Behind thirteen wafers, this plate ties together the two side panels and two foot rails of a bake cassette that sees 350 °C, carries a lifting handle and stops two wire retainers in their shut position. With x from the middle and z from the feet, it takes countersunk M4 screws into the panels at x ±99, z 163.5 and 104, and x ±80, z 49, countersunk M2.5 screws into the rails at x ±60.25, z 5 and 20, and the handle's M4 screws at x ±84, z 120, which pull outwards with 100 N in all. The retainers' 2.5 mm wires pivot through it at x ±101, z 210, lie across it at x ±105.75, z 171.3 when parked, and must come to rest at x ±73.9, z 182 when shut; we build 300 a year.

A flat plate can do all of this, so it is milled from 7075-T6, 4 mm thick, and hard anodised.

That thickness takes the M4 countersinks, 2.25 mm deep, with 1.75 mm left under them. It also gives the handle's screws 4 mm of thread, one diameter, tapped straight through. Their pull bends the plate between handle and panel screws: 50 N x 22 mm over a strip about 30 mm wide is about 14 MPa, small even for annealed aluminium.

The top edge stands at z 195 between two round gates of 10 mm radius. Each gate's floor is placed so that the shut wire lands on it at x 73.9, z 182. Outside the gates, ears rise to z 219 and hold the pivot holes, 2.9 mm for the 2.5 mm wire. A 3 mm radius notch in each side edge lets the parked wire pass.

Below z 30 the middle is open, leaving two legs for the rail screws.

The model, in OpenSCAD:

```openscad
// Rear plate. Lies flat, its outer face up.

$fn = 96;
eps = 0.01;

HEIGHT = 219;
CORNER_R = 3;                               // milled inside corners
OUTER_X = 106;
CURVE_X = 21;
CURVE_Z = 100;
LEG_IN = 56.5;
LEG_OUT = 64;
REAR_T = 4;
REAR_TOP = 195;
REAR_BOTTOM = 30;                           // arch between its legs
GATE_X = 71;                                // the closed bails lie on the floors of the gates
GATE_R = 10;
EAR_R = 5;
RAIL_X = (LEG_IN + LEG_OUT) / 2;
HANDLE_SPAN = 168;
REAR_HANDLE_Z = 120;
WIRE_D = 2.5;
ARM_L = 39;
PIVOT_X = 101;
PIVOT_Z = 210;
PIVOT_D = 2.9;
PARK_ANGLE = 7;
SHUT_ANGLE = 44;
SHUT_X = PIVOT_X - ARM_L * sin(SHUT_ANGLE);
SHUT_Z = PIVOT_Z - ARM_L * cos(SHUT_ANGLE);
GATE_Z = SHUT_Z + sqrt(pow(GATE_R - WIRE_D / 2, 2) - pow(SHUT_X - GATE_X, 2));
CHANNEL_R = 3;
CHANNEL_Z = round(PIVOT_Z - ARM_L * cos(PARK_ANGLE));
M4 = 4;
M2_5 = 2.5;
CLEARANCE = [[M2_5, 2.9], [M4, 4.5]];
SINK = [[M2_5, 5.6], [M4, 9]];
REAR_SCREWS = [[99, 163.5], [99, 104], [80, 49]];
RAIL_SCREWS = [for (z = [5, 20]) [RAIL_X, z]];


// The curve that continues an upright wall at wall_x, from from_x up to the wall.
function wall_curve(wall_x, from_x, steps = 48) =
    let (r = wall_x - CURVE_X, start = acos((from_x - CURVE_X) / r))
    [for (i = [0 : steps])
        let (a = -start * (1 - i / steps))
        [CURVE_X + r * cos(a), CURVE_Z + r * sin(a)]];

function both_sides(points) = [for (side = [1, -1], p = points) [side * p[0], p[1]]];


// A rectangle by two corners.
module patch(u0, v0, u1, v1) {
    translate([u0, v0]) square([u1 - u0, v1 - v0]);
}

module half_outline() {
    difference() {
        offset(r = -CORNER_R) offset(delta = CORNER_R)
            polygon(concat(
                [[-eps, REAR_BOTTOM], [LEG_IN, REAR_BOTTOM], [LEG_IN, 0], [LEG_OUT, 0]],
                wall_curve(OUTER_X, LEG_OUT),
                [[OUTER_X, HEIGHT], [-eps, HEIGHT]]
            ));

        patch(-1, REAR_TOP, GATE_X + GATE_R, HEIGHT + 1);

        // gate
        hull()
            for (z = [GATE_Z, HEIGHT])
                translate([GATE_X, z]) circle(GATE_R);

        translate([OUTER_X, CHANNEL_Z]) circle(CHANNEL_R);

        // rounded ear beside the gate
        difference() {
            patch(GATE_X + GATE_R - eps, HEIGHT - EAR_R,
                  GATE_X + GATE_R + EAR_R, HEIGHT + eps);
            translate([GATE_X + GATE_R + EAR_R, HEIGHT - EAR_R]) circle(EAR_R);
        }
    }
}

module rear_outline() {
    half_outline();
    mirror([1, 0]) half_outline();
}

module hole(d) {
    translate([0, 0, -eps]) cylinder(h = REAR_T + 2 * eps, d = d);
}

// 90 degree countersink in the outer face
module countersunk_hole(d, sink_d) {
    hole(d);
    translate([0, 0, REAR_T - sink_d / 2])
        cylinder(h = sink_d / 2 + eps, r1 = 0, r2 = sink_d / 2 + eps);
}


difference() {
    linear_extrude(REAR_T) rear_outline();

    for (screws = [[M4, REAR_SCREWS], [M2_5, RAIL_SCREWS]])
        for (p = both_sides(screws[1]))
            translate(p)
                countersunk_hole(lookup(screws[0], CLEARANCE), lookup(screws[0], SINK));

    for (p = both_sides([[HANDLE_SPAN / 2, REAR_HANDLE_Z]]))
        translate(p) hole(M4);

    for (p = both_sides([[PIVOT_X, PIVOT_Z]]))
        translate(p) countersunk_hole(PIVOT_D, lookup(M2_5, SINK));
}
```
